- The straight link between elbow and wrist of a robot arm that lifts 12 kg.
- Measure along its axis from the elbow seam. The wrist seam is at 370 mm.
- At each end it goes over a round seat of 79.96 mm, which reaches up to 21 mm past the seam. Each seat has twelve radial M4 threads, 11 mm from the seam.
- A 3 mm pin stands out of each seat, 5 mm from the seam. Both pins lie on the same side and set the wrist's angle.
- The neighbours are 90 mm across. A 1 mm silicone band, 21.5 mm wide, hides each ring of screws and must end up level with them.
- A bundle of twelve wires runs inside and twists as the joint turns.
- Peak loads: 200 N m of bending and 70 N m of torque.
- Splashes, and hands touch it. 300 a year.

Both seams are round and in line, so a tube does the job and no casting is needed. I take drawn 6061-T6 tube, 90 mm outside with a 6 mm wall, and turn only its ends. The 78 mm bore gives the wires room to twist.

Each end is bored to 80 mm for its seat and turned down to 88 mm outside, so the 1 mm band lies level with the tube. That leaves a 4 mm wall, just enough to sink the heads of the M4 countersunk screws.

This ring of holes is the weakest section. The holes take about a quarter of it: 200,000 / (0.73 x π x 42² x 4) = 12 MPa. The plain tube sees about 6 MPa, so stiffness and handling matter more than strength.

The tube is 369 mm long, 0.5 mm short of each seam. A 3.03 mm slot in each mouth, open to the end, goes over the pin. The tube is painted white, with its slots and bored ends masked.

The slots need that play: a pressed-in pin (m6) measures 3.002 to 3.008 mm, so at 3.00 mm they would jam. Cut to E9 (3.014 to 3.039 mm), they clear it by 0.006 to 0.037 mm. Even 0.02 mm of paint on each side would fill that, hence the masking.

The part in build123d (millimetres):

```python
"""Forearm."""

import math
from dataclasses import dataclass
from build123d import *

GAP = 0.5
FOREARM = 540
ELBOW_NECK = 105
WRIST_NECK = 65
BAND = 1
EASE = 0.5
TUBE_WALL = 6
BOARD = 1.6
CLEAR = {2.5: 2.9, 3: 3.4, 4: 4.5, 5: 5.5, 6: 6.6, 8: 9, 10: 11}
OUTPUT_Z, HUB_Z = 3, 1  # reducer's output face and the hub's underside, from the seam
READ_GAP = 1.4
WAVE = 1.5
PLATE_POST = 8
RETAINER = 2
TAIL_BEARING = 4  # width of the hollow shaft's ball bearing
SEAL = (4.5, 4)
LEG_ANGLES = (138, 98, 15)  # the three half bridges of a drive board
PIN, PIN_Z, PIN_ANGLE = (3, 10), 5, 180  # the dowels that clock hubs and links
SLOT_PLAY = 0.03  # a dowel's play across its slot (E9)


@dataclass(frozen=True)
class Train:
    """What turns with a joint's motor, and what stands behind it. z runs from the seam toward the output."""
    name: str
    screw: float
    gear_end: float
    socket: float
    tube: float
    rotor_bore: float
    stack: float
    winding: float
    bearing: tuple  # name, bore, outside, width
    brake: tuple  # outside, length, bolt circle, screw length
    ring: float
    tracks: tuple  # reader chip, pole length of the 32 master pairs, and the radius midway between master and nonius track
    guide: float
    post: float
    post_pcd: float
    board: float

    input_d = property(lambda t: t.tube + 10)
    input_z = property(lambda t: t.gear_end - 10.5)
    rotor_z = property(lambda t: t.input_z - 2.5)
    stack_end = property(lambda t: t.rotor_z - t.stack)
    wall_z = property(lambda t: t.stack_end - t.winding - 1)
    rear_z = property(lambda t: t.wall_z - 2 - t.bearing[3])
    bearing_z = property(lambda t: t.rear_z + WAVE)
    board_z = property(lambda t: t.rear_z - t.post)
    motor_ring_z = property(lambda t: t.board_z + READ_GAP)
    shaft_end = property(lambda t: t.motor_ring_z + 1)
    output_ring_z = property(lambda t: t.board_z - BOARD - READ_GAP)
    plate_z = property(lambda t: t.board_z - BOARD - PLATE_POST)
    plate_back = property(lambda t: t.plate_z - RETAINER)
    guide_z = property(lambda t: t.plate_z + 1.2)
    tube_end = property(lambda t: t.guide_z - TAIL_BEARING)
    guide_floor = property(lambda t: t.tube_end - 0.8)
    nose_z = property(lambda t: t.tube_end - 2)
    journal = property(lambda t: t.tube - 1)
    tail = property(lambda t: (t.journal, t.journal + 6, TAIL_BEARING))
    guide_seat = property(lambda t: t.tail[1] + 3)
    flats = property(lambda t: t.bearing[1] - 2.5)


@dataclass(frozen=True)
class Size:
    """One size of arm joint: seam, strain wave unit, motor and output hub."""
    name: int
    train: Train
    ratio: int
    seam_r: float
    screw: float
    count: int
    flange: tuple  # outside, thickness, bolt circle, screw length
    body: float
    seat_z: float
    output: tuple  # outside, bolt circle, screw length
    hub: tuple  # outside, top, pocket
    radial: tuple  # the link's screws: thread, length, number
    stator: tuple  # outside, bore
    tie: tuple  # motor housing screws: thread, length
    brake: str

    tie_pcd = property(lambda s: (s.body + s.stator[0]) / 2 - 0.2)
    radial_z = property(lambda s: (HUB_Z + s.hub[1]) / 2)
    rim = property(lambda s: (s.hub[0] - s.hub[2]) / 2)
    tapped_through = property(lambda s: s is S20)  # its rim is too thin for blind holes
    dowel = property(lambda s: circle_of(s.output[1], 1, 180 / s.count))
    band_width = property(lambda s: s.hub[1] + 1)
    seal_d = property(lambda s: s.flange[0] + 1)
    land_d = property(lambda s: s.seal_d - 2 * SEAL[0])
    bridges = property(lambda s: LEG_ANGLES if s is S32 else ())
    web_z = property(lambda s: OUTPUT_Z + s.screw + 1)
    lead_r = property(lambda s: s.stator[0] / 2 - 3.5)
    lead_hole = property(lambda s: 9 if s.train is LARGE else 6)


LARGE = Train("large", screw=3, gear_end=-49, socket=38, tube=19, rotor_bore=36, stack=25, winding=5,
              bearing=(6805, 25, 37, 7), brake=(70, 18, 61, 20), ring=35, tracks=("iC-MU150", 1.5, 13.5), guide=8, post=25, post_pcd=77, board=85)
SMALL = Train("small", screw=2.5, gear_end=-36, socket=32, tube=13, rotor_bore=24, stack=18, winding=4,
              bearing=(6804, 20, 32, 7), brake=(46, 12, 39.5, 12), ring=30, tracks=("iC-MU", 1.28, 11.25), guide=6.5, post=20, post_pcd=53, board=59.5)
S32 = Size(32, LARGE, ratio=120, seam_r=75, screw=5, count=12, flange=(138, 11, 126, 20), body=115, seat_z=-21,
           output=(97, 72, 12), hub=(137, 15, 102), radial=(5, 16, 16), stator=(100, 70), tie=(4, 60), brake="large")
S20 = Size(20, SMALL, ratio=100, seam_r=45, screw=3, count=12, flange=(83, 8, 77, 14), body=70, seat_z=-17,
           output=(67, 52, 10), hub=(80, 21, 60), radial=(4, 10, 12), stator=(60, 40), tie=(2.5, 50), brake="small")
DOWN = (Align.CENTER, Align.CENTER, Align.MAX)


def eased(points, by=EASE):
    """A closed (r, z) outline with every outside square corner chamfered."""
    ring = [Vector(*p) for p in points]
    sense = sum(a.cross(b).Z for a, b in zip(ring, ring[1:] + ring[:1]))
    out = []
    for before, here, after in zip(ring[-1:] + ring, ring, ring[1:] + ring[:1]):
        come, go = here - before, after - here
        turn = come.normalized().cross(go.normalized()).Z
        size = min(by, 0.6 * come.length, 0.6 * go.length)
        if turn * sense > 0 and abs(turn) > 0.99 and here.X > 0:
            out += [here - come.normalized() * size, here + go.normalized() * size]
        else:
            out.append(here)
    return [(round(p.X, 4), round(p.Y, 4)) for p in out]


def outline(points):
    return Face(Wire.make_polygon([Vector(*p) for p in points]))


def spin(points, on=Plane.XY, mode=Mode.ADD):
    """Revolves an (r, z) outline about the plane's normal."""
    revolve(on.location * Plane.XZ.location * outline(points), Axis(on.origin, on.z_dir), mode=mode)


def circle_of(pcd, count, start=0):
    turns = [math.radians(start + 360 * k / count) for k in range(count)]
    return [(pcd / 2 * math.cos(a), pcd / 2 * math.sin(a)) for a in turns]


def outward(angle, r, z):
    return Rot(0, 0, angle) * Pos(r, 0, z) * Rot(0, 90, 0)


def radial(s, r, z):
    return [outward(360 * (k + 0.5) / s.radial[2], r, z) for k in range(s.radial[2])]


def drill(places, d, depth):
    with Locations(*places):
        Cylinder(d / 2, depth, align=DOWN, mode=Mode.SUBTRACT)


def countersink(places, d, depth):
    drill(places, CLEAR[d], depth)
    with Locations(*places), Locations((0, 0, 0.3)):
        Cone(d / 2, 1.12 * d + 0.3, 0.62 * d + 0.3, align=DOWN, mode=Mode.SUBTRACT)


FOREARM_TUBE = FOREARM - ELBOW_NECK - WRIST_NECK


def socket_end(s):
    """The end of a turned link that slides over a hub, from its bore round to its outside."""
    bore, r = s.hub[0] / 2, s.seam_r - BAND
    return [(bore, s.hub[1]), (bore, GAP), (r, GAP), (r, s.band_width)]


def clock_slot(s, z=0):
    with BuildSketch(Plane(outward(PIN_ANGLE, s.seam_r, z))) as slot:
        SlotCenterToCenter(2 * PIN_Z + 1, PIN[0] + SLOT_PLAY)
    extrude(slot.sketch, s.hub[0] / 2 - s.seam_r - 0.5, mode=Mode.SUBTRACT)


def forearm_profile():
    half = [(S20.seam_r - TUBE_WALL, S20.hub[1]), *socket_end(S20), (S20.seam_r, S20.band_width)]
    return eased(half + [(r, FOREARM_TUBE - z) for r, z in half[::-1]], 0.3)


def forearm_holes():
    return [p for z in (S20.radial_z, FOREARM_TUBE - S20.radial_z) for p in radial(S20, S20.seam_r - BAND, z)]


with BuildPart() as tube:
    spin(forearm_profile())
    countersink(forearm_holes(), S20.radial[0], 5)
    for z in (0, FOREARM_TUBE):
        clock_slot(S20, z)

result = tube.part
```
